- Holds an upright 25 mm stainless rod, which carries three spray guns, to a moving steel arm. Two carriers hold each rod, 340 mm apart.
- Datum: the arm's flat front face, 6 mm thick, with two M8 screws on the rod's centre line at ±17 mm.
- Rod axis: 33.7 mm in front of the datum.
- A separate cap with its own 90° vee closes over the rod. Its two M6 screws stand 22 mm either side of the rod axis and reach 12.6 mm into this part.
- Loads on each carrier: 190 N along the rod and 300 N fore and aft, highest at the bottom of each stroke.
- The guns' earth current passes from the rod through the lower carrier to an earth wire on one of its M8 screws; the arm is painted.
- The rod must come out for cleaning and go back straight.
- Build rate: 240 a year.

A vee centres the rod on two lines, so it returns to the same place each time. I mill the carrier from 60 mm square 6061 bar, 30 mm thick, and leave it bare because it carries the earth.

The 90° vee is 14 mm deep and puts the rod axis 3.7 mm proud of the face. The cap therefore never bottoms, and all the screw force reaches the rod. With a modest 3 kN in each M6 screw, four vee flats press with 4.2 kN each. At a friction of 0.15 they hold 2.5 kN, against the 190 N along the rod.

The M6 threads are 16 mm deep, since aluminium needs more length than steel. The two M8 threads enter from the back, behind the vee, where 16 mm of metal remains. The 60 mm length along the rod keeps it from rocking.

The part in FreeCAD (millimetres):

```python
"""Rod carrier. It lies on its back: z = 0 is the face against the arm, z runs forward to the rod, and y runs up along the rod."""

import math

import FreeCAD as App
import Part
from FreeCAD import Vector

Z = Vector(0, 0, 1)
NZ = Vector(0, 0, -1)
SIDES = (-1, 1)
COARSE = {3: 0.5, 4: 0.7, 5: 0.8, 6: 1, 8: 1.25, 10: 1.5, 12: 1.75, 14: 2, 16: 2}
TAP_DRILL = {3: 2.5, 4: 3.3, 5: 4.2, 6: 5, 8: 6.8, 10: 8.5, 12: 10.2, 14: 12, 16: 14}


def bores(d, points, along, depth, blind=False):
    return [(d, point, along, depth, blind) for point in points]


def grid(xs, ys, z):
    return [Vector(x, y, z) for x in xs for y in ys]


def both(*values):
    return [side * v for v in values for side in SIDES]


BLOCK = 60
VEE = 14
CARRIER_T = 30
PINCH = 22
CARRIER_BOLTS = both(17)
CARRIER_BORES = bores(6, grid(both(PINCH), [0], CARRIER_T), NZ, 16, True) + bores(8, grid([0], CARRIER_BOLTS, 0), Z, CARRIER_T)


def pilot_depth(d, depth):
    return depth + 3 * COARSE[d]


def blind_hole(shape, d, at, along, depth):
    shape = shape.cut(Part.makeCylinder(d / 2, depth, at, along))
    point = Part.makeCone(d / 2, 0, d / 2 / math.tan(math.radians(59)), at + along * depth, along)
    return shape.cut(point)


def drill(shape, holes):
    """Drilled, reamed and tapped holes; a blind thread has its pilot and the drill's point below it."""
    for d, at, along, depth, blind in holes:
        shape = shape.cut(Part.makeCylinder(d / 2, depth, at, along))
        if blind:
            shape = blind_hole(shape, TAP_DRILL[d], at, along, pilot_depth(d, depth))
    return shape


def vee_groove(shape, face, way):
    """A 90 degree seat in the face at that height; way is the side that it opens to."""
    middle = face + way * VEE
    corners = [
        Vector(2 * VEE, -BLOCK, middle),
        Vector(0, -BLOCK, middle + 2 * VEE),
        Vector(-2 * VEE, -BLOCK, middle),
        Vector(0, -BLOCK, middle - 2 * VEE),
    ]
    section = Part.Face(Part.makePolygon(corners + corners[:1]))
    return shape.cut(section.extrude(Vector(0, 2 * BLOCK, 0)))


carrier = Part.makeBox(BLOCK, BLOCK, CARRIER_T, Vector(-BLOCK / 2, -BLOCK / 2, 0))
carrier = vee_groove(carrier, CARRIER_T, 1)
carrier = drill(carrier, CARRIER_BORES)

result = carrier.removeSplitter()
Part.show(result)
```
